This jaw slides in a chuck body and carries a top jaw. Depths are from the chuck's face, radii from its axis, jaw open.
- Guideway: neck slot 40 wide; rail slot 65 wide, at 18 to 33 deep; keel slot 34 wide, to 38; behind it a notch 22 wide, to radius 101 and 76 deep; rim at radius 127.
- Drive: a plunger with a T-slot leaning 13°, its floor at radius 46 at 32 deep. Between floor and lips 10; throat 21 wide, head room 36. The lips' outside is at radius 74. It moves 19 mm rearward and pulls the jaw in by 4.4.
- Top jaw: 1.5 mm x 60° serration with pitch line 2 mm ahead of the face, 16 mm slot, and a T-nut 23 wide with its sole 16 deep.
- A cover's edge at radius 46.5, down to 9 deep.
- Loads: 37 kN outward, 23 mm ahead of the face; 49 kN inward and 14 kN rearward at the plunger.
- Greased every shift; 500,000 clampings.
- 6,000 a year.

Grip and drive act far apart, so the jaw wants to tilt, and its rails must hold it. They are 64.4 mm wide and 15 mm thick under a 39.96 mm neck, with 0.04 mm of play. The toothed neck is 75 mm long; its inner end, at radius 52, still clears the cover when closed.

Sliding under this load needs a hard skin on a tough core: 20MnCr5, forged, milled, case hardened and ground. Round undercuts where neck meets rail let the wheel run out without leaving a sharp corner.

The hook is a T-head 35 mm wide on a 20 mm web, and the web spreads back under the rails to stiffen it. Its wings have 5 mm round reliefs at their roots, and its tip is chamfered to enter the plunger.

A nipple sunk in the outer end feeds a drilled gallery. A cross drilling, plugged at both ends, takes grease to closed grooves on rails and neck; a slanted one feeds the hook.

CAD program (FreeCAD, mm):

```python
"""Master jaw."""

import math

import FreeCAD as App
import Part
from FreeCAD import Vector

PLAY = 0.04  # of ground sliding fits
ROOM = 0.5  # a side, where faces only pass each other
SIDE_GAP = 0.3  # beside the rails
TAP_DRILL = {4: 3.3, 6: 5, 8: 6.8, 10: 8.5, 12: 10.2}
BODY_L = 100
MARK_DEPTH = 0.4
INDEX_X, MARK_L = 113.5, 6  # a line on the jaw's flank reads against two marks in the chuck's face, the limits of its stroke
BORE_FLOOR = -32
WAY_W, RAIL_W, KEEL_W = 40, 65, 34
RAIL_TOP, RAIL_BOTTOM, WAY_FLOOR = -18, -33, -38
CORNER = 1  # chamfer of all edges that run in corners; the rail slots' corners keep a radius of this size
WEDGE_ANGLE = 13
SLOPE = math.tan(math.radians(WEDGE_ANGLE))
WEDGE_X, HOOK_T, HOOK_W, WEB_W = 46, 10, 35, 20  # WEDGE_X: the slot's floor at the plunger's front
ROOT_D, ROOT_BITE = 5, 0.4  # round reliefs at the roots of the wings, in which the wheel runs out
LEAD = 1
PITCH, TOOTH_ANGLE, TOOTH_LAND, PITCH_LINE = 1.5, 60, 0.3, 2
TOOTH_H = (PITCH - TOOTH_LAND) / 2 / math.tan(math.radians(TOOTH_ANGLE / 2))
TOOTH_TIP = (PITCH / 2 - TOOTH_LAND) / 2 / math.tan(math.radians(TOOTH_ANGLE / 2))
SLOT_W = 16
JAW_END, MASTER_L, RAIL_BEVEL = 127, 75, 4.5
MASTER_TOP = PITCH_LINE + TOOTH_TIP
TEE_W, TEE_TOP, TEE_FLOOR, TEE_CHAMFER = 24, -8, -17, 3.5
UNDERCUT_D, UNDERCUT_BITE = 2, 0.4
NECK_END_R = 3  # the neck's inner end runs out below the rails' tops, which don't bear beyond it
LEG_END, WEB_ROOT_X, WEB_TIP_X, WEB_R = -81, 90, 70, 8  # the lips bear in full to the stroke's end
RELIEF_X, RELIEF_FLOOR, RELIEF_R, RELIEF_BITE = 79, -30, 4, 0.8  # room for the plunger's lips
NIPPLE_Z, NIPPLE_CBORE = -26, 15
NIPPLE = 6
NIPPLE_SINK = 12
NIPPLE_TAP = 8
SOFT_H = 42
MASTER_GROOVES = [JAW_END - PITCH * (k + 0.5) for k in range(int(MASTER_L / PITCH))]
PLUG = 4
PLUG_TAP = 5.5
OUTLET_D, GREASE_RAIL_X, GREASE_RAIL_Y, GREASE_FLANK_Z = 2.5, 100, 25, -11
GREASE_BALL, GREASE_DEPTH, GREASE_FROM, GREASE_TO = 2, 0.7, 57, 118
GREASE_D, GREASE_ANGLE = 4, 55  # the slanted way to the hook
GREASE_WEDGE_Z, GREASE_WING_Y = -50, 14  # the plunger covers these outlets while the jaws stand open for greasing
CROSS_GROOVE_L, CROSS_GROOVE_D = 24, 12  # across the hook, between the centres of its round ends


def wedge_x(z, out=0):
    """Where a wedge face lies at height z, if it is `out` from the slot's floor."""
    return WEDGE_X + (BORE_FLOOR - z) * SLOPE + out / math.cos(math.radians(WEDGE_ANGLE))


HOOK_IN, HOOK_OUT = PLAY / 2, HOOK_T - PLAY / 2
RELIEF_CENTRE = (wedge_x(RELIEF_FLOOR - RELIEF_R, HOOK_OUT + RELIEF_R - RELIEF_BITE), RELIEF_FLOOR - RELIEF_R)
GREASE_WEDGE_X = wedge_x(GREASE_WEDGE_Z, HOOK_IN)
GREASE_JOIN_X = GREASE_WEDGE_X + (NIPPLE_Z - GREASE_WEDGE_Z) * math.tan(math.radians(GREASE_ANGLE))
GALLERY_END = GREASE_JOIN_X - GREASE_D / 2


def both_sides(half):
    """A symmetric outline from its half at +u."""
    return half + [(-u, v) for u, v in reversed(half)]


def prism(corners, way):
    """A flat polygon, extruded."""
    return Part.Face(Part.makePolygon(corners + corners[:1])).extrude(way)


def along(outline, x0, x1):
    """A piece along X from (y, z) corners."""
    return prism([Vector(x0, y, z) for y, z in outline], Vector(x1 - x0, 0, 0))


def across(outline, width):
    """A piece across the jaw from (x, z) corners, centred on y = 0."""
    return prism([Vector(x, -width / 2, z) for x, z in outline], Vector(0, width, 0))


def rounded(shape, x, z, r):
    """The shape with a fillet on its edge that runs along Y at (x, z)."""
    edges = [e for e in shape.Edges
             if abs(e.CenterOfMass.x - x) < 0.001 and abs(e.CenterOfMass.z - z) < 0.001]
    return shape.makeFillet(r, edges)


def drilled(start, end, d):
    """The room of a hole that is drilled from one point to another, and ends in the drill's point."""
    out = (start - end).normalize()
    tip = d / 2 / math.tan(math.radians(59))
    shank = Part.makeCylinder(d / 2, (start - end).Length + 1, end, out)
    return shank.fuse(Part.makeCone(0, d / 2, tip, end - out * tip, out))


def bore(d, depth, length, tip_d):
    """The room of a hole along -Z; a drill of tip_d goes on to `length` and ends in its point."""
    wide = Part.makeCylinder(d / 2, depth + 1, Vector(0, 0, -depth))
    return drilled(Vector(0, 0, 0), Vector(0, 0, -length), tip_d).fuse(wide)


def grease_groove(x0, x1, y, z):
    """The room of a round groove along X, closed at both ends; its seam lies on top, or below if x1 < x0."""
    r = GREASE_BALL / 2
    start, end = Vector(x0, y, z), Vector(x1, y, z)
    way = (end - start).normalize()
    return Part.makeCylinder(r, abs(x1 - x0), start, way).multiFuse([
        Part.makeSphere(r, start, way, -90, 0, 360),
        Part.makeSphere(r, end, way, 0, 90, 360)])


def serration(xs, tip, way):
    """V grooves across a jaw, cut from the tooth tips at height `tip`, up (1) or down (-1)."""
    half = (PITCH - TOOTH_LAND) / 2
    return [across([(x - half, tip), (x + half, tip), (x, tip + way * TOOTH_H)], 2 * WAY_W) for x in xs]


TEE_OUTLINE = both_sides([
    (TEE_W / 2 - TEE_CHAMFER, TEE_FLOOR), (TEE_W / 2, TEE_FLOOR + TEE_CHAMFER), (TEE_W / 2, TEE_TOP),
    (SLOT_W / 2, TEE_TOP), (SLOT_W / 2, MASTER_TOP + 1)])
NECK, RAIL, KEEL = (WAY_W - PLAY) / 2, RAIL_W / 2 - SIDE_GAP, KEEL_W / 2 - ROOM
RAIL_FRONT, RAIL_BACK, SOLE = RAIL_TOP - PLAY / 2, RAIL_BOTTOM + PLAY / 2, WAY_FLOOR + ROOM
UNDERCUT = NECK + UNDERCUT_D / 2 - UNDERCUT_BITE, RAIL_FRONT + UNDERCUT_D / 2 - UNDERCUT_BITE
INNER_LEAD = [(wedge_x(LEG_END + LEAD, HOOK_IN), LEG_END + LEAD), (wedge_x(LEG_END, HOOK_IN) + LEAD, LEG_END)]
OUTER_LEAD = [(wedge_x(LEG_END, HOOK_OUT) - LEAD, LEG_END), (wedge_x(LEG_END + LEAD, HOOK_OUT), LEG_END + LEAD)]
CROSS_GROOVE_X = GREASE_WEDGE_X + GREASE_DEPTH - CROSS_GROOVE_D / 2
PLUG_PLACES = [App.Placement(Vector(GREASE_RAIL_X, side * RAIL, NIPPLE_Z), App.Rotation(Vector(1, 0, 0), -90 * side))
               for side in (1, -1)]
BALL_PROUD = GREASE_BALL / 2 - GREASE_DEPTH
GREASE_GROOVES = [(GREASE_FROM, GREASE_TO, NECK + BALL_PROUD, GREASE_FLANK_Z),
                  (GREASE_FROM, GREASE_TO, GREASE_RAIL_Y, RAIL_FRONT + BALL_PROUD),
                  (GREASE_TO, GREASE_RAIL_X - OUTLET_D, GREASE_RAIL_Y, RAIL_BACK - BALL_PROUD)]


def jaw_drillings():
    """Start, end and diameter of the master jaw's slanted and small holes."""
    angle = math.radians(WEDGE_ANGLE)
    outward = Vector(math.cos(angle), 0, math.sin(angle))
    forward = Vector(-math.sin(angle), 0, math.cos(angle))
    mouth, join = Vector(GREASE_WEDGE_X, 0, GREASE_WEDGE_Z), Vector(GREASE_JOIN_X, 0, NIPPLE_Z)
    holes = [(mouth + (mouth - join).normalize() * 5, join, GREASE_D)]
    for side in (1, -1):
        tip, root = [Vector(wedge_x(z, HOOK_OUT + ROOT_D / 2 - ROOT_BITE), side * WEB_W / 2, z)
                     for z in (LEG_END, RELIEF_CENTRE[1])]
        wing = mouth + Vector(0, side * GREASE_WING_Y, 0)
        flank = Vector(GREASE_RAIL_X, side * NECK, GREASE_FLANK_Z)
        rail, slant = Vector(GREASE_RAIL_X, side * GREASE_RAIL_Y, NIPPLE_Z), Vector(0, side, 1)
        holes += [(tip - forward, root, ROOT_D),  # relief at the wing's root
                  (wing - outward * 5, wing + outward * (HOOK_T + 1), OUTLET_D),  # through the wing
                  (rail - Vector(0, 0, 9), rail + Vector(0, 0, 9), OUTLET_D),  # through the rail
                  (flank + slant, flank - slant * (GREASE_FLANK_Z - NIPPLE_Z), OUTLET_D)]  # from the flank to the cross way
    return holes


# Slide, with a round undercut between neck and rail
jaw = along(both_sides([
    (KEEL - CORNER, SOLE), (KEEL, SOLE + CORNER), (KEEL, RAIL_BACK),
    (RAIL - CORNER, RAIL_BACK), (RAIL, RAIL_BACK + CORNER),
    (RAIL, RAIL_FRONT - CORNER), (RAIL - CORNER, RAIL_FRONT),
    (NECK, RAIL_FRONT), (NECK, MASTER_TOP)]), WEDGE_X, JAW_END)
jaw = jaw.makeFillet(CORNER, [e for e in jaw.Edges
                              if abs(abs(e.CenterOfMass.y) - KEEL) < 0.001
                              and abs(e.CenterOfMass.z - RAIL_BACK) < 0.001])
for y, z in both_sides([UNDERCUT]):
    jaw = jaw.cut(Part.makeCylinder(UNDERCUT_D / 2, JAW_END, Vector(WEDGE_X - 1, y, z), Vector(1, 0, 0)))
neck_end = Part.makeBox(JAW_END - MASTER_L, 2 * RAIL_W, SOFT_H, Vector(0, -RAIL_W, RAIL_FRONT - ROOM))
jaw = jaw.cut(rounded(neck_end, JAW_END - MASTER_L, RAIL_FRONT - ROOM, NECK_END_R))
for side in (1, -1):
    jaw = jaw.cut(prism([Vector(JAW_END, side * NECK, -BODY_L), Vector(JAW_END, side * RAIL, -BODY_L),
                         Vector(JAW_END - RAIL_BEVEL, side * RAIL, -BODY_L)], Vector(0, 0, 2 * BODY_L)))

# Relief for the plunger, then the web and the slanted hook
relief = Part.makeBox(RELIEF_X, 2 * RAIL_W, RELIEF_FLOOR - LEG_END, Vector(0, -RAIL_W, LEG_END))
jaw = jaw.cut(rounded(relief, RELIEF_X, RELIEF_FLOOR, RELIEF_R))
inner = [(WEDGE_X, RELIEF_FLOOR),
         (WEDGE_X, BORE_FLOOR + HOOK_IN / math.sin(math.radians(WEDGE_ANGLE))), *INNER_LEAD]
web = across([*inner, (WEB_TIP_X, LEG_END), (WEB_ROOT_X, SOLE), (GREASE_RAIL_X, SOLE),
              (GREASE_RAIL_X, RELIEF_FLOOR)], WEB_W)
jaw = jaw.fuse(rounded(web, WEB_ROOT_X, SOLE, WEB_R)).removeSplitter()

# The hook's outer face ends where the round relief bites into it
bite_out = RELIEF_R - RELIEF_BITE
bite_z = (RELIEF_CENTRE[1] - bite_out * math.sin(math.radians(WEDGE_ANGLE))
          - math.sqrt(RELIEF_R ** 2 - bite_out ** 2) * math.cos(math.radians(WEDGE_ANGLE)))
outline = [(RELIEF_CENTRE[0], RELIEF_FLOOR), *inner, *OUTER_LEAD, (wedge_x(bite_z, HOOK_OUT), bite_z)]
corners = [Vector(x, -HOOK_W / 2, z) for x, z in outline]
arc = Part.Arc(corners[-1], Vector(RELIEF_CENTRE[0] - RELIEF_R, -HOOK_W / 2, RELIEF_CENTRE[1]), corners[0])
hook = Part.Face(Part.Wire(Part.makePolygon(corners).Edges + [arc.toShape()])).extrude(Vector(0, HOOK_W, 0))
jaw = jaw.fuse(hook).removeSplitter()

# T-slot, teeth and index line; the slot's inside corners keep the cutter's small radius
jaw = jaw.cut(along(TEE_OUTLINE, 0, JAW_END + 1))
jaw = jaw.cut(serration(MASTER_GROOVES, MASTER_TOP, -1))
mark_z = MASTER_TOP - MARK_L / 2
jaw = jaw.cut(prism([Vector(INDEX_X - MARK_DEPTH, -NECK, mark_z), Vector(INDEX_X + MARK_DEPTH, -NECK, mark_z),
                     Vector(INDEX_X, -NECK + MARK_DEPTH, mark_z)], Vector(0, 0, MARK_L)))

# Nipple seat, gallery and plugged cross way
seat = App.Placement(Vector(JAW_END, 0, NIPPLE_Z), App.Rotation(Vector(0, 1, 0), 90))
jaw = jaw.cut(Part.makeCylinder(NIPPLE_CBORE / 2, NIPPLE_SINK, seat.Base, Vector(-1, 0, 0)))
gallery = bore(NIPPLE, NIPPLE_SINK + NIPPLE_TAP, JAW_END - GALLERY_END, TAP_DRILL[NIPPLE])
jaw = jaw.cut(gallery.transformed(seat.toMatrix()))
for place in PLUG_PLACES:
    jaw = jaw.cut(bore(PLUG, PLUG_TAP, RAIL, TAP_DRILL[PLUG]).transformed(place.toMatrix()))

# Root reliefs and grease outlets, and the grooves that the outlets feed
for start, end, d in jaw_drillings():
    jaw = jaw.cut(drilled(start, end, d))
for x0, x1, y, z in GREASE_GROOVES:
    for side in (1, -1):
        jaw = jaw.cut(grease_groove(x0, x1, side * y, z))
r, half, floor = CROSS_GROOVE_D / 2, CROSS_GROOVE_L / 2, GREASE_WEDGE_Z - GREASE_BALL / 2
a, b = Vector(CROSS_GROOVE_X + r, -half, floor), Vector(CROSS_GROOVE_X + r, half, floor)
c, d = Vector(CROSS_GROOVE_X - r, half, floor), Vector(CROSS_GROOVE_X - r, -half, floor)
cross_groove = Part.Wire([
    Part.LineSegment(a, b).toShape(),
    Part.Arc(b, Vector(CROSS_GROOVE_X, half + r, floor), c).toShape(),
    Part.LineSegment(c, d).toShape(),
    Part.Arc(d, Vector(CROSS_GROOVE_X, -half - r, floor), a).toShape()])
jaw = jaw.cut(Part.Face(cross_groove).extrude(Vector(0, 0, GREASE_BALL)))

result = jaw
Part.show(result)
```
